Eight M6 cap screws hold a robot's cast shoulder to the output of its reducer. Their heads would bear on soft cast aluminium; something has to spread the force.

- Screws: on a 32 mm circle, heads 10 mm across, each tightened to about 8 kN.
- Casting: a flat web, 7 mm thick.
- Access: the piece and the screws go in through a 43 mm bore in line with the joint.
- The joint must carry 87 N m by friction alone.
- It is fitted once, in a dry, closed space; 100 a year.

Directly under a head, 8 kN on 44 mm² would press the casting with 180 MPa, about as much as it can bear before it yields. Preload would then be lost.

A steel ring under all eight heads cures this. It is 42 mm outside, so it passes the 43 mm bore, and 22 mm inside. Its 10 mm width matches the heads. Less the eight 6.6 mm holes and the 0.3 mm chamfers at its rims, it bears on 671 mm², and the average pressure falls to 64,000 / 671 = 95 MPa. The full preload can stay, and gives 8 x 8 kN x 0.15 x 16 mm = 154 N m.

The ring is 3 mm thick, turned from C45, drilled in a jig and blackened. Its edges are broken by 0.3 mm so that it seats flat.

The model, in OpenSCAD:

```openscad
// J2 clamp ring.

$fn = 96;

eps = 0.01;

// Strain-wave unit's output
out_pcd = 32;
out_count = 8;
out_clear = 6.6;  // M6

// steel ring that spreads the output screws' force over a cast web
clamp_ring_t = 3;
clamp_ring_w = 10;
chamfer = 0.3;

// A lathe profile of (radius, z) in which each corner is chamfered.
module clamp_ring_profile() {
    inner = (out_pcd - clamp_ring_w) / 2;
    outer = (out_pcd + clamp_ring_w) / 2;
    polygon([
        [inner + chamfer, 0],
        [outer - chamfer, 0],
        [outer, chamfer],
        [outer, clamp_ring_t - chamfer],
        [outer - chamfer, clamp_ring_t],
        [inner + chamfer, clamp_ring_t],
        [inner, clamp_ring_t - chamfer],
        [inner, chamfer]
    ]);
}

module clamp_ring_holes() {
    for (k = [0 : out_count - 1])
        rotate([0, 0, 360 * k / out_count])
            translate([out_pcd / 2, 0, -eps])
                cylinder(d = out_clear, h = clamp_ring_t + 2 * eps);
}

module clamp_ring() {
    difference() {
        rotate_extrude() clamp_ring_profile();
        clamp_ring_holes();
    }
}

clamp_ring();
```
